This pinion takes the torque of a brass wheel, 0.6 mm thick with a 2.5 mm bore, and passes it to the next stage of a small servo. It spins at up to 4,600 rpm on a hardened pin of 1.49 mm that turns much more slowly. Heights start at the bush face on which it stands: the brass wheel lies from 0.05 to 0.65, the driven wheel from 1.05 to 2.95, and the next gear on the pin begins at 3.3. The driven wheel is brass, with 43 teeth of module 0.2, 20 degrees, shift -0.5, and its axis is 5.6 mm away. The stall torque is 13.5 mN m. Grease is present, and 30,000 pieces a year are wanted.

With 56 teeth in the pair, 13 are left for the pinion. At a shift of +0.5 its root circle is 2.3 mm, so a 1.53 mm bore still leaves 0.38 mm of steel. The bore has 0.04 mm of play on the pin.

It rubs on a hard pin and its teeth meet 3.3 times as often as the wheel's, so it is case-hardened steel. Metal injection moulding gives the teeth, the bore and the stepped end in one shot.

That stepped end holds the brass wheel. Over 0.6 mm the teeth are cut back to stubs of 2.54 mm, which bite into the 2.5 mm bore, and the full teeth above form a shoulder. The length of 3.2 mm fills the space up to the next gear, less 0.1 mm of end play. The top is chamfered, since it slides into mesh.

The part in FreeCAD (millimetres):

```python
"""First pinion. Z = 0 is its lower end, 0.05 above the bush face; WHEEL_1_Z and WHEEL_3_Z are heights from the servo's bottom face."""

import math
import FreeCAD as App
import Part
from FreeCAD import Vector

PRESSURE_ANGLE = 20
FINE = 0.2
# module, teeth, shift, tip_d, thinning; the thinning of two mates is their backlash
PINION_1 = (FINE, 13, 0.5, 3.12, 0.005)
ROOT_R = 0.35  # modules
TOOTH_CHAMFER = 0.2  # on the pinions' ends that slide into mesh
WHEEL_1_Z, WHEEL_1_T = 15.65, 0.6
WHEEL_3_Z = 18.9
FACE_PLAY = 0.05
PINION_1_L = WHEEL_3_Z - FACE_PLAY - WHEEL_1_Z
WHEEL_1_BORE = 2.5
STUB_PRESS = 0.04
EDGE_BREAK = 0.1
TOP_BUSH = (1.5, 2.5, 2.0)  # bore, outside, length
BUSH_PLAY = 0.01  # off the ground journals
CENTRE_PIN_D = TOP_BUSH[0] - BUSH_PLAY
PIN_PLAY = 0.04  # the first gear on the centre pin


def gear_profile(gear, z=0.0):
    """Involute teeth with rounded roots, and one tooth on +X."""
    module, teeth, shift, tip_d, thinning = gear
    tip = tip_d / 2
    angle = math.radians(PRESSURE_ANGLE)
    pitch, round_r = module * teeth / 2, module * ROOT_R
    base, root = pitch * math.cos(angle), pitch + module * (shift - 1.25)
    foot = max(base, root + round_r)
    involute = lambda a: math.tan(a) - a
    thickness = module * (math.pi / 2 + 2 * shift * math.tan(angle)) - thinning
    half = lambda r: thickness / (2 * pitch) + involute(angle) - involute(math.acos(min(1, base / r)))
    at = lambda r, a: Vector(r * math.cos(a), r * math.sin(a), z)
    flank = [(r, half(r)) for r in (foot + (tip - foot) * share for share in (0, 0.1, 0.3, 0.65, 1))]
    bulge = round_r * (1 - math.sqrt(0.5))
    fillet_points = [(root, half(foot) + round_r / root), (root + bulge, half(foot) + bulge / root), (foot, half(foot))]
    side = fillet_points + flank[1:]
    step = 2 * math.pi / teeth
    edges = []
    for middle in (k * step for k in range(teeth)):
        rise = [at(r, middle - a) for r, a in side]
        fall = [at(r, middle + a) for r, a in reversed(side)]
        edges += [Part.Arc(*rise[i:i + 3]).toShape() for i in (0, 2, 4)]
        edges.append(Part.Arc(rise[-1], at(tip, middle), fall[0]).toShape())
        edges += [Part.Arc(*fall[i:i + 3]).toShape() for i in (0, 2, 4)]
        edges.append(Part.Arc(fall[-1], at(root, middle + step / 2), at(root, middle + step - side[0][1])).toShape())
    return Part.Face(Part.Wire(edges))


def revolved(points):
    """The solid of revolution about Z of a profile of (radius, height) points."""
    corners = [Vector(r, 0, z) for r, z in points]
    profile = Part.Face(Part.makePolygon(corners + corners[:1]))
    return profile.revolve(Vector(0, 0, 0), Vector(0, 0, 1), 360)


def pinion(gear, z, length, wheel_bore, stub_l):
    """A pinion's teeth from z up, chamfered at the top; under a wheel they are cut back to stubs, which bite into its bore."""
    module, teeth, shift, tip_d, thinning = gear
    tip_r, top = tip_d / 2, z + length
    stub_r = (wheel_bore + STUB_PRESS) / 2
    blank = gear_profile(gear, z).extrude(Vector(0, 0, length))
    chamfer = revolved([(tip_r - TOOTH_CHAMFER, top), (tip_r + TOOTH_CHAMFER, top - 2 * TOOTH_CHAMFER), (tip_r + TOOTH_CHAMFER, top)])
    stubs = revolved([(stub_r - EDGE_BREAK / 2, z), (2 * tip_r, z), (2 * tip_r, z + stub_l), (stub_r, z + stub_l), (stub_r, z + EDGE_BREAK)])
    for cutter in (chamfer, stubs):
        # half a tooth step puts the seam in a gap
        cutter.rotate(Vector(0, 0, 0), Vector(0, 0, 1), 180 / teeth)
        blank = blank.cut(cutter)
    return blank


def gear_bore(diameter, length, lead_in=EDGE_BREAK):
    """A through bore with a chamfer at each end."""
    r = diameter / 2
    return revolved([(0, 0), (r + lead_in, 0), (r, lead_in), (r, length - lead_in), (r + lead_in, length), (0, length)])


gear = pinion(PINION_1, 0, PINION_1_L, WHEEL_1_BORE, WHEEL_1_T)
result = gear.cut(gear_bore(CENTRE_PIN_D + PIN_PLAY, PINION_1_L))
Part.show(result)
```
